A fan's sweep crank turns at 7 rpm on an upright shaft that hangs out of the gear case. Take heights below the worm's axis. The case holds the shaft in two 8 mm holes, from 7.3 to 12.8 mm above and from 19.3 to 24.8 mm below. A gear and a clutch flange are fixed to it by M3 set screws at 15.5 and 35 mm.

Lower down, a crank wheel turns freely on it from 43.5 to 58.5 mm and must be kept from dropping off; its underside has a recess 11.4 mm across and 3 deep. The link pushes sideways at 73.5 mm with 37 to 96 N when the clutch slips, or 530 N if somebody forces the head at the end of its sweep. Number needed: 30,000 a year.

The rare 530 N decides the strength. At the upper edge of the lower set screw's flat the lever is 41.5 mm, so the shaft sees 22 N m and about 535 MPa. Plain mild steel would bend. I use bolt steel 23MnB4 hardened to 30 HRC, good for roughly 950 MPa in tension.

It is a headed pin, so it is cold headed like a bolt, then milled, hardened and ground to 7.96 mm for a running fit in the 8 mm holes. The head, 11 mm across and 2.5 thick, carries the crank wheel and disappears into its recess.

Two flats, 6 mm long and 3 mm from the axis, take the set screws, so the gear and flange can't creep round and no burr spoils the bearing surface. The shaft is 73 mm long, and its top stops just inside the case's outer face.

The part in CadQuery (millimetres):

```python
"""Crank shaft."""

import cadquery as cq

PLAY = 0.04
CRANK_D = 8
CRANK_FLAT = 3
SET_SCREWS = (-15.5, -35)
CRANK_TOP = 12
CRANK_HEAD = (11, 2.5)
CRANK_Z = -61.5

CRANK_LOW = CRANK_Z + 0.5
FLAT_L = 6

base = cq.Workplane("XY", origin=(0, 0, CRANK_LOW))
shaft = base.circle((CRANK_D - PLAY) / 2).extrude(CRANK_TOP - CRANK_LOW)
head = base.circle(CRANK_HEAD[0] / 2).extrude(CRANK_HEAD[1])

set_screw_seats = (
    cq.Workplane("XZ", origin=(0, -CRANK_FLAT, 0))
    .pushPoints([(0, z) for z in SET_SCREWS])
    .rect(CRANK_D, FLAT_L)
    .extrude(1)
)

result = shaft.union(head).cut(set_screw_seats)
```
